In a robot's forearm this gear passes the wrist's bending motion from a hollow gear to a slim shaft.

Zero is the rear face of the hollow gear's teeth, which is also the shaft's rear end; distances run forward.
- Hollow gear: module 1, 74 teeth, 20°, 10 mm wide, its axis 62 mm from the shaft's.
- Shaft: 12 mm, with a key 4 mm wide that stands 1.5 mm above it, from 4 to 20 mm.
- Bulkhead at 28 mm.
- A second shaft runs parallel, 40 mm away. It carries a gear of 46 mm outside diameter from 14 to 24 mm, and a 22 mm hub from 0 to 14 mm.
- Peak torque 15.4 N m in both directions, at up to 1,750 rpm, in fluid grease.
- The gear is put in from the side and the shaft is then pushed through it; it must be locked along the shaft by hand tools.
- 100 a year.

At module 1 and 62 mm between axes, 50 teeth mate with the 74. They are 10 mm wide, like the mating gear's. Peak torque puts 15.4 / 0.025 = 616 N on a tooth, about 150 MPa at the root.

I use 42CrMo4: turned, hobbed, hardened at the teeth, and ground in the bore so that it runs true.

The key carries the torque, but a gear 10 mm wide would cover less than half of it. So a hub brings the length to 24 mm, 4 mm short of the bulkhead. Beside the hub runs the other shaft's gear, which leaves 17 mm of radius. The hub takes 11 mm, clears that gear by 6 mm and keeps 3.2 mm of steel over the keyway. The gear's own teeth pass the other hub with 3 mm to spare.

An M4 set screw in the hub, at 90° to the keyway, locks the gear along the shaft once it is in place.

The part in CadQuery (millimetres):

```python
"""J5 shaft gear."""

import math
import cadquery as cq

MODULE, TEETH, THIN = 1, 50, 0.04
KEY_WIDTH, KEY_HEIGHT = 4, 1.5  # DIN 6885 by shaft: width, height over the shaft
LEAD_IN = 0.5
KEY_PLAY = 0.3
TRANSFER_WIDTH = 10
HUB_LENGTH, SET_SCREW = 24, 4  # of the small keyed gears
HUB = 22
SHAFT_END = 12


def polar(radius, angle):
    return radius * math.cos(math.radians(angle)), radius * math.sin(math.radians(angle))


def tooth_flank(module, teeth, thin):
    """Radius and half angle of an involute tooth (20 degrees), from root to tip."""
    pitch = module * teeth / 2
    base, root, tip = pitch * math.cos(math.radians(20)), pitch - 1.25 * module, pitch + module

    def involute(r):
        angle = math.acos(base / r)
        return math.tan(angle) - angle

    half = (math.pi * module / 2 - thin) / (2 * pitch) + involute(pitch)
    return [(r, math.degrees(half - involute(r))) for r in (root, (root + tip) / 2, tip)]


def toothed(plane, module, teeth, thin):
    """The outline of a spur gear, a tooth on +x."""
    (root, root_a), (middle, middle_a), (tip, tip_a) = tooth_flank(module, teeth, thin)
    step = 360 / teeth
    sketch = plane.moveTo(*polar(root, -root_a))
    for i in range(teeth):
        turn = step * i
        if i:
            sketch = sketch.lineTo(*polar(root, turn - root_a))
        sketch = (
            sketch.threePointArc(polar(middle, turn - middle_a), polar(tip, turn - tip_a))
            .lineTo(*polar(tip, turn + tip_a))
            .threePointArc(polar(middle, turn + middle_a), polar(root, turn + root_a))
        )
    return sketch.close()


tip_r = MODULE * (TEETH + 2) / 2
hub_r, bore_r = HUB / 2, SHAFT_END / 2
collar_r, collar_lead_in = bore_r + KEY_HEIGHT, 0.4
shoulder = HUB_LENGTH - 1

# Half section (r, z) of the turned piece; outer corners get a lead-in
section = [
    (bore_r + LEAD_IN, 0),
    (tip_r - LEAD_IN, 0),
    (tip_r + 0.02, LEAD_IN),
    (tip_r + 0.02, TRANSFER_WIDTH - LEAD_IN),
    (tip_r - LEAD_IN, TRANSFER_WIDTH),
    (hub_r, TRANSFER_WIDTH),
    (hub_r, shoulder - LEAD_IN),
    (hub_r - LEAD_IN, shoulder),
    (collar_r, shoulder),
    (collar_r, HUB_LENGTH - collar_lead_in),
    (collar_r - collar_lead_in, HUB_LENGTH),
    (bore_r + LEAD_IN, HUB_LENGTH),
    (bore_r, HUB_LENGTH - LEAD_IN),
    (bore_r, LEAD_IN),
]
turned = cq.Workplane("XZ").polyline(section).close().revolve(360, (0, 0, 0), (0, 1, 0))

gear = (
    toothed(cq.Workplane("XY").workplane(offset=-1), MODULE, TEETH, THIN)
    .extrude(HUB_LENGTH + 2)
    .intersect(turned)
)

keyway = cq.Workplane("XY").box(
    bore_r + KEY_HEIGHT + KEY_PLAY, KEY_WIDTH, HUB_LENGTH, centered=(False, True, False)
)
set_screw = cq.Workplane("XZ").center(0, HUB_LENGTH - 6.5).circle(SET_SCREW / 2).extrude(HUB)

result = gear.cut(keyway).cut(set_screw)
```
